A walking toy's foot is set to an angle by hand and must then keep it. One pin carries the foot on the leg.
- Measured from the leg's middle plane, the leg's hole runs to 4.9 mm on either side. A foot half lies on each side, from 5.1 to 14.9 mm.
- All three holes have a 6.7 mm bore and a 7.8 mm step 1.3 mm deep at each face.
- A rod at the heel ties the two foot halves together.
- Walking puts 0.07 N m on the joint. A child should be able to turn it with less than 0.3 N m.
- The turning must happen in the leg, not in the foot halves.
- Nothing may stand out beyond the foot.
- Pushed in by hand from one side, through the leg.
- 120,000 a year.

Friction has to be lowest in the leg, so its ribs are short. The middle has three ribs, each 2.4 mm long: 7.2 mm in all. Each end has four ribs, each 3 mm long: 24 mm over both foot halves. All stand at 6.86 mm in 6.7 mm bores, on a 6.6 mm shank that touches nothing. I expect about 0.15 N m in the leg and, at 25 N for each sprung end, 2 × 25 × 0.0034 = 0.17 N m in the foot: a thin margin, to be tested.

The pin is moulded in acetal, which springs back after being squeezed. It is a tube with a 4.7 mm bore at its ends. A 1 mm slit in each end lets the end ribs close up as they pass through the leg. The slits start 8.9 mm from the middle, so the part in the leg stays a closed tube.

It is 27 mm long and ends 1.4 mm inside the foot's outer faces. It has no collar, because one would not pass the leg's bore.

The model, in CadQuery:

```python
"""Ankle pin. Its slit ends grip the two foot halves and its middle the leg, so that a foot stays as it is set."""

import math
import cadquery as cq

PITCH = 10
BAR = 9.8  # section of every rod: 0.2 of play between layers
HALF = BAR / 2
DRAFT = 1
BORE = 6.7
MOUTH_DEPTH = 1.3
PEG = BORE - 0.1
PEG_LENGTH = 6
PEG_BORE = 4.7
PIN_RIBS = BORE + 0.16  # the slit end of a pin goes in and out with about 25 N
RIB_WIDTH, RIB_FLANK, SLIT = 0.7, 25, 1


def lean(height, degrees=DRAFT):
    return abs(height) * math.tan(math.radians(degrees))


def turned(points):
    """A solid of revolution about x from (x, radius) corners."""
    return cq.Workplane("XY").polyline(points).close().revolve(360, (0, 0, 0), (1, 0, 0))


def ribs(x0, x1, across, angles=(0, 120, 240)):
    """A few low ribs along x, with sloping flanks and led in at both ends; their crests are parts of one cylinder."""
    crest, depth = across / 2, 0.4
    half = RIB_WIDTH / 2 + depth / math.tan(math.radians(RIB_FLANK))
    wedge = (
        cq.Workplane("YZ", origin=(x0, 0, 0))
        .polyline([(crest - depth, -half), (crest, -RIB_WIDTH / 2), (crest + 0.1, 0), (crest, RIB_WIDTH / 2), (crest - depth, half)])
        .close()
        .extrude(x1 - x0)
    )
    barrel = turned(
        [(x0, 0), (x0, crest - 0.15), (x0 + 0.4, crest), (x1 - 0.4, crest), (x1, crest - 0.15), (x1, 0)]
    ).rotate((0, 0, 0), (1, 0, 0), 180)
    rib = wedge.intersect(barrel)
    return [rib.rotate((0, 0, 0), (1, 0, 0), angle) for angle in angles]


SEAT = (PITCH - BAR) / 2 + MOUTH_DEPTH  # from the plane between two layers to the floor of a hole's step
TIP = PEG - 0.3
ANKLE_END, ANKLE_GRIP = 13.5, 2.4


def hollow_pin(profile):
    """A tube from its (x, diameter) corners; its bore is drafted from both ends."""
    start, end, r = profile[0][0], profile[-1][0], PEG_BORE / 2
    points = [(x, d / 2) for x, d in profile]
    return turned(points + [(end, r), ((start + end) / 2, r - lean((end - start) / 2, 0.6)), (start, r)])


def both_ends(half):
    return [(-x, d) for x, d in half[::-1]] + half


def slit(root, tip):
    """A drafted slit right across a pin, from its root out through the tip."""
    end = tip + math.copysign(0.1, tip - root)
    narrow, wide = SLIT / 2, SLIT / 2 + lean(end - root)
    return (
        cq.Workplane("XY")
        .polyline([(root, -narrow), (end, -wide), (end, wide), (root, narrow)])
        .close()
        .extrude(HALF, both=True)
    )


def end_ribs(tip):
    """The four ribs on the two sprung halves of a pin's end."""
    way = math.copysign(1, tip)
    x0, x1 = sorted((tip - way * 3.1, tip - way * 0.1))
    return ribs(x0, x1, PIN_RIBS, (45, 135, 225, 315))


ANKLE_SLITS = [(way * (ANKLE_END - PEG_LENGTH + SEAT), way * ANKLE_END) for way in (1, -1)]

part = hollow_pin(both_ends([(ANKLE_END - 0.4, PEG), (ANKLE_END, TIP)]))
for rib in ribs(-ANKLE_GRIP / 2, ANKLE_GRIP / 2, PIN_RIBS) + end_ribs(ANKLE_END) + end_ribs(-ANKLE_END):
    part = part.union(rib)
for row in ANKLE_SLITS:
    part = part.cut(slit(*row))

result = part
```
